This gear takes power from a central sun gear and passes it to the pinion on which it is pressed, one of three such pairs in a greased wheel hub. The sun has 33 teeth of module 0.7, pressure angle 20°, 31.5 mm from the pinion's axis; the pinion has 19 teeth of the same module, thinned by 0.06 mm for backlash and turned down to 13.62 mm diameter where the gear sits, with a shoulder of full teeth at one end and a fixed plate 8 mm from that shoulder. It carries 2.4 N m at up to 1,300 rpm, has 23.9 mm of radius free around its axis, must need no timing marks at assembly, and is made 600 times a year.

Centre distance and sun leave one tooth count: 2 x 31.5 / 0.7 - 33 = 57. That is three times the pinion's 19, so the gear can go on in any of 19 positions and its teeth always stand the same way to the pinion's. No marks are needed.

The bore is the pinion's own tooth form, shortened to between 12.6 and 13.6 mm diameter and 0.01 mm tight on each flank. It drives and clocks the gear without a key. Torque loads its flanks with only about 6 MPa.

The sun pushes with 2.4 N m / 19.95 mm = 120 N on a 7 mm face. That suits 42CrMo4 at 30 HRC, cut as bought. I broach the bore first and hob the teeth on a splined arbor, so both are in register. Seven millimetres leaves 1 mm to the fixed plate, and the 41.3 mm outside clears its surroundings by 3 mm.

CAD program (FreeCAD, mm):

```python
"""Planet wheel. It lies along z from 100 to 107: the pinion's shoulder is at z = 107 and the fixed plate at z = 99."""

import math
import FreeCAD as App
import Part
from FreeCAD import Vector

MODULE = 0.7
BACKLASH = 0.06
PINION = 19
PLANET = 3 * PINION  # so every pinion tooth stands alike to its wheel, and the planets need no timing marks
PLANET_Z = 100
PINION_Z = 107
SPLINE = (12.6, 13.6)
ABOVE = Vector(0, 0, 1)


def polar(r, angle, z):
    return Vector(r * math.cos(math.radians(angle)), r * math.sin(math.radians(angle)), z)


def tooth_flank(teeth, addendum, dedendum, backlash):
    """Root, foot, middle and tip of a 20 degree involute flank, as radius and angle from the tooth's centre line."""
    pitch = MODULE * teeth / 2
    base = pitch * math.cos(math.radians(20))

    def angle(r):
        pressure = math.acos(min(base / r, 1))
        return math.degrees((math.pi * MODULE / 2 - backlash) / (2 * pitch) + math.tan(math.radians(20)) - math.radians(20) - math.tan(pressure) + pressure)

    root, tip = pitch - dedendum * MODULE, pitch + addendum * MODULE
    return [(r, angle(r)) for r in (root, max(root, base), (max(root, base) + tip) / 2, tip)]


def gear(teeth, z, addendum=1, dedendum=1.25, backlash=BACKLASH):
    """A spur gear's outline at height z, with a tooth on the x axis."""
    root, foot, middle, tip = tooth_flank(teeth, addendum, dedendum, backlash)
    step, edges = 360 / teeth, []
    for at in (k * step for k in range(teeth)):
        for side in (-1, 1):
            edges.append(Part.Arc(*(polar(r, at + side * a, z) for r, a in (foot, middle, tip))).toShape())
            if foot != root:
                edges.append(Part.LineSegment(*(polar(r, at + side * a, z) for r, a in (root, foot))).toShape())
        edges.append(Part.Arc(*(polar(tip[0], at + a, z) for a in (-tip[1], 0, tip[1]))).toShape())
        edges.append(Part.Arc(*(polar(root[0], at + a, z) for a in (root[1], step / 2, step - root[1]))).toShape())
    return Part.Face(Part.Wire(Part.sortEdges(edges)[0]))


def planet_spline():
    """The planet wheel's bore: the pinion's own teeth, shortened, and 0.01 tight on each flank."""
    height = PINION_Z + 1
    teeth = gear(PINION, 0, backlash=BACKLASH + 0.02).extrude(ABOVE * height)
    # the seam is turned into a tooth gap
    outside = Part.makeCylinder(SPLINE[1] / 2, height).rotated(Vector(0, 0, 0), ABOVE, 180 / PINION)
    return teeth.common(outside).fuse(Part.makeCylinder(SPLINE[0] / 2, height)).removeSplitter()


width = PINION_Z - PLANET_Z
wheel = gear(PLANET, PLANET_Z).extrude(ABOVE * width)

# 0.5 chamfer on the lower tips: a 45 degree cone, with its seam in a tooth gap
chamfer_radius = MODULE * (PLANET + 2) / 2 - 0.5
cone = Part.makeCone(chamfer_radius, chamfer_radius + width, width, Vector(0, 0, PLANET_Z))
wheel = wheel.common(cone.rotated(Vector(0, 0, 0), ABOVE, 180 / PLANET))

result = wheel.cut(planet_spline())
Part.show(result)
```
